- Holds the rear foot of a robot's carrying handle down on its deck. Pupils open it with finger and thumb, many times a term, and take it right off.
- Datum: deck's top, midway between two slots; x forward, y left, z up.
- Deck: 3.2 thick. Slots run from y 6.2 to 9.7 on each side, 3.8 long fore and aft; 20 free below.
- Handle's foot: 9.4 wide, flat top at z 14.2 from x -1.9 to 9.3, with a lip behind it. It swings about a hinge 104 ahead.
- Pull: up to 12 N upward. Side loads go elsewhere.
- A USB plug passes on the left, its near side at y 11, z 1 to 10.
- 100 a year, and a likely spare.

A staple over the foot does the job in one piece: a bar on top, and two legs that snap through the slots. The legs bend at every use, so the material is PETG, filament-printed solid and lying flat, with the beads along the legs.

The barbs are square and overlap the deck by 0.8 mm, so a pull can't cam them out. Each carries 6 N on 0.8 x 3.2 mm, or 2.3 MPa. The foot rises most at its rear, right between the legs.

Each leg can bend 1.1 mm before the slot's inner wall stops it. Over its 16.4 mm, an even 2.7 mm leg would strain by 1.5 x 2.7 x 1.1 / 16.4² = 1.7 %. Tapering it to 2.2 mm at the barb lowers that. Its life needs a test.

Two stubs straddle the foot with 0.15 mm of play each side and centre the catch. A round pad on top, 21.6 mm wide, is the grip, and the legs lean in below it to clear the plug.

The part in CadQuery (millimetres):

```python
"""Catch. A staple over the rear foot of the crest, the carrying handle. Its legs snap through the deck and hold by square barbs.

The origin is on the handle's hinge, 104.1 ahead of the brief's datum and 11 below it; the axes run the same way.

3 N on each tip, squeezed below the deck, lets go; at the slots' inner walls they are stretched by 1.1 %, 23 MPa, half of what PETG bears."""

import cadquery as cq

PLATE = 3.2  # thickness of the deck, and of the catch: 16 layers
GAP = 0.2  # between printed faces that push together
LEAD_IN = 0.4
DECK_TOP = 11
DECK_UNDER = DECK_TOP - PLATE
CREST_W = 9.4
TENON_PLAY = (0.4, 0.15)
CATCH_X, CATCH_T, CATCH_SEAT = -105.7, PLATE, 25.2
CATCH_BAR, CATCH_R = (10.5, 4.5), 10.8  # the bar's reach and height; the round thumb pad
LEG_OUT, LEG_TIP, LEG_T = 9.5, 1, (2.7, 2.5, 2.2, 1.2)  # a leg tapers from root to knee, barb and tip, so that it bends evenly
BARB = 0.8
LEG_SLIT = 1.6
LEG_ROOT, LEG_KNEE, LEG_HOOK = CATCH_SEAT - 1.2, DECK_TOP + 3, DECK_UNDER - GAP
GUIDE_LOW = CATCH_SEAT - 3.7  # two stubs between the legs centre the catch on the crest
SLOT_OUT = LEG_OUT + GAP

root_t, knee_t, hook_t, tip_t = LEG_T
seat, barb, slit, tip, flank = CATCH_SEAT + GAP / 2, SLOT_OUT + BARB, CATCH_R - root_t, SLOT_OUT - 0.5, CREST_W / 2 + TENON_PLAY[1]
leg = [(CATCH_R, LEG_ROOT), (LEG_OUT, LEG_KNEE), (LEG_OUT, LEG_HOOK), (barb, LEG_HOOK), (barb, LEG_HOOK - 0.8), (tip, LEG_TIP),
       (tip - tip_t, LEG_TIP), (LEG_OUT - hook_t, LEG_HOOK), (LEG_OUT - knee_t, LEG_KNEE), (slit, LEG_ROOT)]
guide = [(slit - LEG_SLIT, LEG_ROOT), (slit - LEG_SLIT, GUIDE_LOW), (flank + LEAD_IN, GUIDE_LOW), (flank, GUIDE_LOW + 1), (flank, seat)]
slit_mid, slit_top = slit - LEG_SLIT / 2, LEG_ROOT + LEG_SLIT / 2
far_leg = [(-y, z) for y, z in reversed(leg)]
far_guide = [(-y, z) for y, z in reversed(guide)]

catch = (
    cq.Workplane("YZ", origin=(CATCH_X, 0, 0))
    .moveTo(*leg[0])
    .polyline(leg[1:], includeCurrent=True)
    .threePointArc((slit_mid, slit_top), guide[0])
    .polyline(guide[1:] + far_guide, includeCurrent=True)
    .threePointArc((-slit_mid, slit_top), far_leg[0])
    .polyline(far_leg[1:], includeCurrent=True)
    .threePointArc((0, LEG_ROOT + CATCH_R), leg[0])
    .close()
    .extrude(CATCH_T)
)
# the bar that lies in the crest's notch
bar = cq.Workplane("XY", origin=(CATCH_X, 0, seat)).box(
    CATCH_BAR[0], 2 * (LEG_OUT - 0.5), CATCH_BAR[1], centered=(False, True, False)
)
catch = catch.union(bar).faces(">X").edges(">Z").chamfer(1)

result = catch
```
